The carrying handle of a pool cleaner is a cross tube between two of these parts, and 300 N hangs on it, 150 N on each. Measure from the pivot's axis, at the inner face of the foot. The foot turns 90 degrees each way on a 14 mm journal and is clamped between two 22 mm rubber washers with 4.4 mm between them. The cross tube's axis lies 218 mm above the pivot. Its end collar opens 118 mm inboard, with a round socket 50.5 mm deep, 32.2 mm wide at the mouth and 31.2 mm at its floor; one 3.5 mm screw, 9 mm inside the mouth, enters level from the rear and secures it. A cosmetic cover closes the outer side and carries no load. Three 2.9 mm screws hold it from the inner face, at 32, 28 and 20 mm outboard and 203, 99 and 47 mm up. There they cross the seam between part and cover; they rise outboard at 35 degrees, into bosses of the cover that reach 3.5 mm across the seam. The part gets wet, sunned and knocked. Make 6,000 a year.

At the collar's mouth the load bends the part with 150 N x 118 mm = 17.7 N m. I use PP with 30 % glass, which is stiff and takes up hardly any water, and mould it as an open shell with a 2.5 mm wall. It must be a black, UV-stabilised grade, since plain PP turns brittle in the sun.

An open shell alone would twist and spread. Two ribs run from the neck to the foot, 3.4 mm thick at the root, and rise up to 16 mm past the seam into the cover's room. Oval sleeves for the cover's screws tie them together.

The neck fills the collar's full 50 mm. Inside it is an I-beam with 19 mm flanges above and below, where the bending needs them, and cross discs that keep it round in the socket. A solid 32 mm neck would sink and void.

Shell and cover part along a line that rises at 35 degrees, and the mould opens that way, with side slides for neck and foot. The pivot's hole, 14.25 mm, is drilled afterwards in a jig.

The model, in build123d:

```python
"""Arm."""

import functools
import math
from bisect import bisect
from itertools import accumulate
from build123d import *

DRAFT = 0.6
ROOT_R = 1
PILOT = {4.2: 3.3, 3.5: 2.7, 2.9: 2.3}  # holes for thread-forming screws
CLEAR = {4.2: 4.6, 3.5: 3.9, 2.9: 3.3}
SIGNS = (1, -1)
PIVOT_X = 386
PIVOT_Z = 199
ARM_ROWS = [(276, 400, 276, 434, 0.55, 19), (302, 400, 302, 447, 0.45, 22), (330, 399, 332, 457, 0.44, 25), (360, 396, 372, 459, 0.48, 28),
            (383, 389, 408, 454, 0.57, 29), (393, 379, 429, 439, 0.69, 28), (398, 365, 431, 404, 0.6, 26), (402, 340, 428, 350, 0.55, 22),
            (404, 300, 424, 298, 0.5, 17), (403, 270, 420, 264, 0.48, 14), (397, 248, 412, 238, 0.48, 12), (389, 231, 403, 221, 0.48, 11), (385, 220, 396, 213, 0.48, 11)]
ARM_WALL, ARM_PULL = 2.5, 35  # the shells part along a line that rises at this angle
ARM_RIB_Y, ARM_RIB_ROOT, ARM_RIB_TIP, ARM_RIB_RISE = 5.6, 3.4, 2.2, 16  # two ribs run from neck to foot, and rise into the cover
ARM_RIB_R = 0.6  # at their roots, a quarter of the wall
ARM_SLEEVE = 11.6, 9.8  # the screws' sleeves are oval, so that they meet the ribs bluntly
ARM_PAD_X, ARM_PAD_L, ARM_PAD_W, ARM_PAD_H = 306, 38, 14, 1.5  # under the head
ARM_SCREWS = [(418, 402), (414, 298), (406, 246)]  # on the seam
BAR_Z = 417
BAR_L = 500
COLLAR_OUT = 18
NECK_D, NECK_L, NECK_WEB, NECK_FLANGE_W, NECK_FLANGE_T = 32, 50, 3.5, 19, 4.5  # an I-beam with round flanges, in the collar and on into the tube
NECK_DISCS = 4
NECK_DISC_T = 2.5
NECK_SCREW = 9
LUG_T, HUB_D, JOURNAL_D = 4.4, 23, 14


def slope(degrees):
    return math.tan(math.radians(degrees))


def peg(d, start, end, draft=DRAFT):
    """A round boss or core pin, d across at its start, that narrows toward its end."""
    way = Vector(end) - Vector(start)
    plane = Plane(start, z_dir=way)
    if not draft:
        return Solid.make_cylinder(d / 2, way.length, plane)
    return Solid.make_cone(d / 2, d / 2 - way.length * slope(draft), way.length, plane)


def upright(d, spots, z0, z1, draft=DRAFT):
    return [peg(d, (x, y, z0), (x, y, z1), draft) for x, y in spots]


def across(d, spots, x0, x1, draft=DRAFT):
    return [peg(d, (x0, y, z), (x1, y, z), draft) for y, z in spots]


def drawn(sketch, z0, z1, draft=DRAFT):
    """An outline at z0, drawn to z1 with draft."""
    face, way = sketch.face(), (0, 0, abs(z1 - z0))
    solid = Solid.extrude_taper(face, way, draft) if draft else Solid.extrude(face, way)
    return Pos(0, 0, z0) * (solid if (solid.center().Z > 0) == (z1 > z0) else solid.mirror(Plane.XY))


def slab(length, width, z0, z1, r=0, at=(0, 0), draft=DRAFT, turn=0):
    """A rib, pad or pocket with draft."""
    with BuildSketch() as outline:
        with Locations(at):
            RectangleRounded(length, width, r, rotation=turn) if r else Rectangle(length, width, rotation=turn)
    return drawn(outline.sketch, z0, z1, draft)


def turned(points):
    """A solid of revolution about z, from (radius, z) corners; a third number rounds that corner."""
    face = Face(Wire.make_polygon([(r, 0, z) for r, z, *_ in points]))
    for r, z, radius in (point for point in points if len(point) == 3):
        face = face.fillet_2d(radius, [face.vertices().sort_by_distance((r, 0, z))[0]])
    return Solid.revolve(face, 360, Axis.Z)


def inside_corners(part):
    """The edges in which two faces meet in a sharp hollow."""
    sides = {}
    for face in part.faces():
        for edge in face.edges():
            sides.setdefault(edge, []).append((edge % 0.5, face.normal_at(edge @ 0.5)))
    return ShapeList(edge for edge, ((way, first), *others) in sides.items() if any(first.cross(second).dot(way) < -0.7 for _, second in others))


def even(rows, count):
    """Rows at even steps, on curves that pass through the given ones and never overshoot them."""
    steps = [math.dist(a[:4], b[:4]) for a, b in zip(rows, rows[1:])]
    rates = [[(v - u) / h for u, v in zip(a, b)] for a, b, h in zip(rows, rows[1:], steps)]
    slopes = [rates[0], *([2 * p * q / (p + q) if p * q > 0 else 0 for p, q in zip(a, b)] for a, b in zip(rates, rates[1:])), rates[-1]]
    out = []
    for i in range(count):
        s, k = i * sum(steps) / (count - 1), 0
        while k < len(steps) - 1 and s > steps[k]:
            s, k = s - steps[k], k + 1
        t, h = s / steps[k], steps[k]
        out.append([(1 + 2 * t) * (1 - t) ** 2 * a + t * (1 - t) ** 2 * h * p + t * t * (3 - 2 * t) * b + t * t * (t - 1) * h * q
                    for a, b, p, q in zip(rows[k], rows[k + 1], slopes[k], slopes[k + 1])])
    return out


def arch(half, high, n, lean, base=0.0):
    """A half section in the YZ plane. n: 2 is an ellipse, 4 nearly square; its flanks lean in by lean degrees."""
    lean = min(slope(lean) * abs(high), 0.6 * half)
    turns = [k * math.pi / 400 for k in range(401)]
    rise = [math.sin(t) ** (2 / n) if 0 < k < 400 else 0 for k, t in enumerate(turns)]
    fine = [Vector(0, (half - lean * r) * math.copysign(abs(math.cos(t)) ** (2 / n), math.cos(t)), base + high * r) for t, r in zip(turns, rise)]
    run = [0, *accumulate((b - a).length for a, b in zip(fine, fine[1:]))]
    spots = [(bisect(run, s := run[-1] * k / 12) - 1, s) for k in range(1, 12)]
    points = [fine[0], *(fine[i] + (fine[i + 1] - fine[i]) * ((s - run[i]) / (run[i + 1] - run[i])) for i, s in spots), fine[-1]]
    ways = [Vector(0, -lean, way * high).normalized() * (run[-1] / 12) for way in (1, -1)]
    return Wire([Edge.make_spline(points, ways, parameters=list(range(13)), scale=False), Edge.make_line(fine[-1], fine[0])])


ALONG_X = Plane.YZ.location  # a piece's z along +x, its x along +y
AGAINST_X = Rot(0, 0, 180) * ALONG_X
ARM_WAY = Vector(math.cos(math.radians(ARM_PULL)), 0, math.sin(math.radians(ARM_PULL)))


def arm_point(x, z, y=0):
    return Vector(x - PIVOT_X, y, z - PIVOT_Z)


def arm_stations():
    """Plane on the seam, depths inside and outside it, and half width."""
    for xi, zi, xo, zo, share, half in even(ARM_ROWS, 30):
        inner, way = arm_point(xi, zi), arm_point(xo, zo) - arm_point(xi, zi)
        yield Plane(inner + way * share, x_dir=Vector(0, 1, 0).cross(way), z_dir=way), way.length * share, way.length * (1 - share), half


@functools.cache
def arm_body(side, inset=0.0, past=1):
    """The outer (1) or inner (-1) half of an arm. With an inset, the room in it: open at the ends of the cover, shut in the arm."""
    stations, sections = list(arm_stations()), []
    past = past if inset else -0.04
    for k, (plane, inner, outer, half) in enumerate(stations):
        if inset and k in (0, len(stations) - 1):
            plane = Plane(plane.origin + plane.x_dir * (1 if k else -1) * (0.6 if side > 0 else -inset), x_dir=plane.x_dir, z_dir=plane.z_dir)
        high, n, lean = (outer, 2.8, 14) if side > 0 else (inner, 3.2, 6)
        sections.append(plane * arch(half - inset, side * (high - inset + past), n, lean, -side * past))
    return Solid.make_loft(sections)


def arm_pegs(d, start, end, draft=DRAFT):
    return [peg(d, arm_point(*at) + ARM_WAY * start, arm_point(*at) + ARM_WAY * end, draft) for at in ARM_SCREWS]


ARM_SEAT = -3.5  # the cover's bosses reach so far across the seam


def arm_ribs():
    """Two ribs, from the floor of the arm up into the cover; they run out at the foot."""
    ribs, stations = [], list(arm_stations())
    for s in SIGNS:
        sections = []
        for k, (plane, inner, outer, _) in enumerate(stations, 1):
            edges = [(ARM_RIB_ROOT, -inner), (ARM_RIB_TIP, min(outer, ARM_RIB_RISE, 4 * (len(stations) - k) - 1))]
            corners = [(0, s * ARM_RIB_Y + way * thick / 2, z) for way in SIGNS for thick, z in edges[::way]]
            sections.append(plane * Wire.make_polygon(corners))
        blank = Solid.make_loft(sections)
        ribs += [blank & arm_body(-1, ARM_WALL / 2), blank & arm_body(1, ARM_WALL + 0.8, 1.5)]
    return ribs


NECK_ROOT, NECK_MOUTH = ARM_ROWS[0][0] - PIVOT_X, BAR_L / 2 + COLLAR_OUT - PIVOT_X
NECK = Pos(NECK_MOUTH, 0, BAR_Z - PIVOT_Z) * AGAINST_X  # z runs from the collar's nose into the tube


def neck_pockets():
    """They core out the round end of the neck from within the arm, between and beside the ribs; their roofs rise along the line of draw."""
    deep, inner, outer = NECK_ROOT + ARM_WALL + 0.1 - NECK_MOUTH, ARM_RIB_Y - ARM_RIB_ROOT / 2, ARM_RIB_Y + ARM_RIB_ROOT / 2
    pockets = []
    for walls in ([(-inner, -13, 8.6), (inner, -13, 8.6)], [(outer, -11.3, 7), (12.4, -5, 2)], [(-12.4, -5, 2), (-outer, -11.3, 7)]):  # y, floor and roof about the axis
        ends = []
        for run in (0, deep):
            corners = [(y + way * run * slope(1), z) for (y, low, high), way in zip(walls, (-1, 1)) for z in (low, high + run * slope(ARM_PULL + 1))[::way]]
            ends.append(Wire.make_polygon([(NECK_MOUTH + run, y, BAR_Z - PIVOT_Z + z) for y, z in corners]))
        pockets.append(Solid.make_loft(ends, ruled=True))
    return pockets


def arm_neck():
    """Round where it shows; in the collar, an I-beam with discs and a boss for the screw."""
    r, step = NECK_D / 2, (NECK_L - NECK_DISC_T) / (NECK_DISCS - 1)
    with BuildPart() as neck:
        with BuildSketch():
            Polygon(*[(s * x, t * y) for s in SIGNS for t in (s, -s) for x, y in ((NECK_WEB / 2, r - NECK_FLANGE_T - 0.2), (NECK_FLANGE_W / 2, r - NECK_FLANGE_T), (NECK_FLANGE_W / 2, r + 2))[::-s * t]], align=None)
        extrude(amount=NECK_L)
        add([Pos(0, 0, NECK_DISC_T / 2 + k * step) * Rot(0, 90, 0) * slab(NECK_DISC_T, NECK_D + 8, 0, s * r, draft=0.5) for k in range(NECK_DISCS) for s in SIGNS])
        add([peg(7.5, (0, 0, NECK_SCREW), (s * r, 0, NECK_SCREW)) for s in SIGNS])
        fillet(inside_corners(neck.part).filter_by(lambda edge: 1 < edge.center().Z < NECK_L - 1), ROOT_R)
        add(turned([(0, 0), (r, 0), (r - (NECK_L - 1) * slope(DRAFT), NECK_L - 1), (r - 1.3, NECK_L), (0, NECK_L)]), mode=Mode.INTERSECT)
        add([peg(PILOT[3.5] + 0.15, (s * r, 0, NECK_SCREW), (0, 0, NECK_SCREW)) for s in SIGNS], mode=Mode.SUBTRACT)
        add(upright(NECK_D, [(0, 0)], NECK_DISC_T / 2, NECK_MOUTH - NECK_ROOT, 0))
    return NECK * neck.part


def moulded_arm():
    with BuildPart() as sleeves:
        for at in ARM_SCREWS:
            for run in (-60, ARM_SEAT):
                with BuildSketch(Plane(arm_point(*at) + ARM_WAY * run, x_dir=(0, 1, 0), z_dir=ARM_WAY)):
                    Ellipse(*(size / 2 + (ARM_SEAT - run) * slope(DRAFT) for size in ARM_SLEEVE))
            loft(ruled=True)
        add(arm_body(-1, ARM_WALL / 2), mode=Mode.INTERSECT)
    with BuildPart() as arm:
        add(arm_body(-1))
        under = ARM_ROWS[1][1] - PIVOT_Z
        add(slab(ARM_PAD_L + 12, ARM_PAD_W + 12, under + 3, under - ARM_PAD_H, 9, (ARM_PAD_X - PIVOT_X, 0), 58))
        add(arm_body(-1, ARM_WALL), mode=Mode.SUBTRACT)
        add([sleeves.part, arm_neck()])
        add(neck_pockets(), mode=Mode.SUBTRACT)
        add(arm_ribs())
        fillet(inside_corners(arm.part).filter_by(lambda edge: edge.length > 40 and edge.center().X > NECK_ROOT + 5), ARM_RIB_R)
        add(arm_pegs(7, -60, ARM_SEAT - 2) + arm_pegs(CLEAR[2.9], -10, 0, 0), mode=Mode.SUBTRACT)
        # the foot
        add(across(HUB_D, [(0, 0)], 0, LUG_T, 0))
        add(ALONG_X * slab(19, 19, 0, LUG_T, at=(0, 11), draft=0))
    return arm.part


ARM_HOLE = JOURNAL_D + 0.25

with BuildPart() as arm:
    add(moulded_arm())
    add(across(ARM_HOLE, [(0, 0)], -1, LUG_T + 1, 0), mode=Mode.SUBTRACT)

result = arm.part
```
